- Joins a bought 12-inch rim to the hub of a driven field wheel.
- Datum: the tyre's middle plane, outboard positive.
- Rim: its well is 254 mm across inside, flat from -14 to 14.
- Hub's drive plate: face at 39, 148 mm across there, with a 40 mm pilot and eight M8 threads on a 120 mm circle.
- Behind that face, plate and hub are 170 mm across, from 33 inward. They turn with the wheel.
- Loads: 2.0 kN of weight, 1.6 kN of side grip at 250 mm radius, and 450 N m of torque.
- Mud, stones and fertiliser.
- The wheel comes off with its tyre for repair.
- 240 a year; we have no press tools.

The hub fills the middle of the wheel, so the disc has to be a deep dish: a flat face at 39 mm, a nearly straight wall round the hub, then a flange out to the rim's well. The wall is 86 to 87 mm in radius inside, which clears the 170 mm hub by at least 1 mm.

A round dish at this volume suits spinning, which needs only a mandrel. I choose 3.04 mm DC01, which is soft enough to spin and welds readily to the steel rim. The bends have 5 mm inside radii, and the hub's plate is stepped down to 148 mm at its face, so it clears the first one.

The outer lip turns inboard from about 5 to -10 mm and fits the 254 mm well, where it is welded. A 40.3 mm hole centres the wheel on its pilot and locates the blank for spinning. Eight 9 mm holes are jig-drilled afterwards; each screw passes under 1 kN at full torque.

The model, in build123d:

```python
"""Wheel disc."""

import math
from build123d import *

GAUGE_11 = 3.04
CLEAR = {3: 3.4, 4: 4.5, 5: 5.5, 6: 6.6, 8: 9}


def ring(circle, count, first=0):
    return [(circle / 2 * math.cos(a), circle / 2 * math.sin(a)) for a in (math.radians(first + 360 * k / count) for k in range(count))]


WHEEL_FACE = 39
WHEEL_PILOT = 40
WHEEL_SCREWS = ring(120, 8, 22.5)
RIM_T = 2.5
WELL_R = 129.5
DISC_BEND, DISC_HOLE = 5, WHEEL_PILOT + 0.3
DISC = [(0, WHEEL_FACE), (86, WHEEL_FACE), (87, 9), (WELL_R - RIM_T - GAUGE_11, 5), (WELL_R - RIM_T - GAUGE_11, -10)]  # its inner face: radius, z


def strip(path, t, r, plane):
    """The section of a bent sheet: path is one of its faces, and the metal lies to the left of it."""
    ways = [(Vector(b) - Vector(a)).normalized() for a, b in zip(path, path[1:])]
    lefts = [Vector(-w.Y, w.X) for w in (ways[0], *ways, ways[-1])]
    other = [Vector(p) + (a + b) * (t / (1 + a.dot(b))) for p, a, b in zip(path, lefts, lefts[1:])]
    with BuildSketch(plane) as section:
        Polygon(*path, *[(p.X, p.Y) for p in other[::-1]], align=None)
        for k in range(1, len(path) - 1):
            near, far = (r + t, r) if ways[k - 1].cross(ways[k]).Z > 0 else (r, r + t)
            fillet(section.vertices().sort_by_distance(Vector(path[k]))[0], near)
            fillet(section.vertices().sort_by_distance(other[k])[0], far)
    return section.sketch


with BuildPart() as disc:
    revolve(strip(DISC, GAUGE_11, DISC_BEND, Plane.XZ), Axis.Z)
    Hole(DISC_HOLE / 2)
    with Locations(WHEEL_SCREWS):
        Hole(CLEAR[8] / 2)

result = disc.part
```
